- Sits under the heads of four M16 screws that hold one side of a lift mast to its carriage.
- The screws stand square to the joint: one on the datum axis, three on a 100 mm circle, the first straight up. Their heads are 24 mm in diameter and 16 mm high, turned by a hexagon key.
- They clamp a 20 mm steel plate and 2 mm of shims against the mast, whose threads are 24 mm deep.
- The plate's edge is 88 mm from the axis at the nearest.
- Each screw is tightened to about 70 kN. The joint must hold 17 kN across it by friction, and stay tight although shims and paint settle.
- Indoors, in reach of passing pallets.
- Two per truck, 500 a year.

Without this part each screw would clamp only 22 mm, or 1.4 diameters, and a little settling would cost much of its preload. A 12 mm disc raises the clamped length to 34 mm, about 2.1 diameters. Friction then holds 4 x 70 kN x 0.15 = 42 kN against the 17 kN needed.

The piece is round, so it is turned from an S355 slug, and its three outer holes are drilled in a jig. The disc is 150 mm in diameter. That leaves 13 mm of metal outside the outer heads and stays 13 mm inside the plate's edge.

A hub of 70 mm, another 12 mm high, surrounds the middle head and clears the outer ones by 3 mm. Its 36 mm recess goes down to the disc, so all four screws clamp the same length and can be of one size. The outer rims have 3 mm chamfers, so a passing pallet doesn't catch on a sharp edge.

CAD program (build123d, mm):

```python
"""Mast boss."""

import math
from build123d import *

BOSS_D, BOSS_HUB_D, BOSS_T, BOSS_CIRCLE = 150, 70, 12, 100
ADD, CUT = Mode.ADD, Mode.SUBTRACT
WAY = {"x": Vector(1, 0, 0), "y": Vector(0, 1, 0), "z": Vector(0, 0, 1)}
CLEARANCE = {3: 3.4, 4: 4.5, 5: 5.5, 6: 6.6, 8: 9, 10: 11, 12: 13.5, 16: 17.5}


def plane(axis, at):
    """The sketch plane across an axis: (y, z) across x, (x, z) across y, (x, y) across z."""
    return {"x": Plane.YZ.offset(at), "y": Plane.XZ.offset(-at), "z": Plane.XY.offset(at)}[axis]


def spot(axis, at, place):
    return plane(axis, at).from_local_coords(tuple(place))


def circle_of(diameter, count, start=0, centre=(0, 0)):
    turns = [math.radians(start + 360 * k / count) for k in range(count)]
    return [(centre[0] + diameter / 2 * math.cos(a), centre[1] + diameter / 2 * math.sin(a)) for a in turns]


def profile(corners):
    """A sketch through corners (u, v) or (u, v, radius)."""
    with BuildSketch() as sketch:
        Polygon(*[c[:2] for c in corners], align=None)
        for u, v, *radius in corners:
            if radius and radius[0]:
                fillet(sketch.vertices().sort_by_distance((u, v, 0))[0], radius[0])
    return sketch.sketch


def bosses(axis, span, diameter, places=((0, 0),), mode=ADD):
    add([Solid.make_cylinder(diameter / 2, abs(span[1] - span[0]), Plane(spot(axis, min(span), p), z_dir=WAY[axis])) for p in places], mode=mode)


def holes(axis, span, diameter, places=((0, 0),)):
    bosses(axis, span, diameter, places, CUT)


def turned(steps, on=Plane.XY, mode=ADD):
    """Revolves corners (diameter, z) or (diameter, z, chamfer) about a plane's normal."""
    points, corners = [Vector(s[0] / 2, s[1]) for s in steps], []
    for k, (step, here) in enumerate(zip(steps, points)):
        beside = (points[k - 1], points[(k + 1) % len(points)])
        corners += [here + (other - here).normalized() * step[2] for other in beside] if len(step) > 2 else [here]
    section = Plane(on.origin, x_dir=on.x_dir, z_dir=-on.y_dir) * profile([(c.X, c.Y) for c in corners])
    revolve(section, Axis(on.origin, on.z_dir), mode=mode)


with BuildPart() as p:
    turned([(CLEARANCE[16], 0), (BOSS_D, 0), (BOSS_D, BOSS_T, 3), (BOSS_HUB_D, BOSS_T), (BOSS_HUB_D, 2 * BOSS_T, 3), (36, 2 * BOSS_T, 1), (36, BOSS_T), (CLEARANCE[16], BOSS_T)])
    holes("z", (0, BOSS_T), CLEARANCE[16], circle_of(BOSS_CIRCLE, 3, 90))

result = p.part
```
